We need a lid for the spare connector port on a robot's connector box. The port is a 52 × 38 mm opening in a flat, upright panel. Four M4 threads surround it on a 62 × 44 mm pattern with the same centre, and a 1 mm gasket lies between lid and panel.

Capped leads may stay in the port and stand up to 18 mm proud of the panel, within 44 × 30 mm; the lid has to clear them. Around the port's centre the panel leaves 80 × 90 mm free. There is no load but knocks from passing totes. The hall is indoors, with cardboard dust that must stay out. Mechanics open the lid now and then. We build 1,500 robots a year, with one lid each.

The lid has to be a shallow box, stiff enough to squeeze a gasket evenly. A folded sheet box would have open corners to weld and seal. At 1,500 a year I mill it from a 6061-T6 block and paint it.

It measures 74 × 56 × 23 mm. The pocket is 50 × 36 mm and 19 mm deep; with the gasket this gives 20 mm over the panel, 2 more than the leads need. The roof is 4 mm thick. The rim is 12 mm wide at the ends and 10 mm along the sides, which gives the gasket a broad seat.

The four 4.5 mm screw holes run the full height through the solid corners, with nearly 8 mm of metal between hole and pocket, so the screws stay outside the sealed room. The pocket's 7 mm corner radii let a 12 mm cutter reach the floor.

The part in FreeCAD (millimetres):

```python
"""Port lid. Closes the port for a user's connector.

Drawn lying on its rim: the origin is on the port's centre line, z = 0 is the face on the gasket, and z points out of the panel.
"""

import FreeCAD as App
import Part
from FreeCAD import Vector

CLEAR = {3: 3.4, 4: 4.5, 5: 5.5, 6: 6.6, 8: 9, 10: 11, 12: 13.5, 16: 17.5}
LID_PITCH = (62, 44)


def four(w, h):
    return [(i * w / 2, j * h / 2) for i, j in ((-1, -1), (1, -1), (1, 1), (-1, 1))]


def rounded_box(w, h, height, r):
    """A box centred on the z axis, standing on z = 0, with its upright edges rounded."""
    box = Part.makeBox(w, h, height, Vector(-w / 2, -h / 2, 0))
    return box.makeFillet(r, [e for e in box.Edges if e.BoundBox.ZLength > height / 2])


LID, LID_POCKET, LID_R = (74, 56, 23), (50, 36, 19), 7

lid = rounded_box(*LID, LID_R).cut(rounded_box(*LID_POCKET, LID_R))

# screw holes
holes = [Part.makeCylinder(CLEAR[4] / 2, LID[2] + 2, Vector(x, y, -1)) for x, y in four(*LID_PITCH)]
lid = lid.cut(holes)

result = lid
Part.show(result)
```
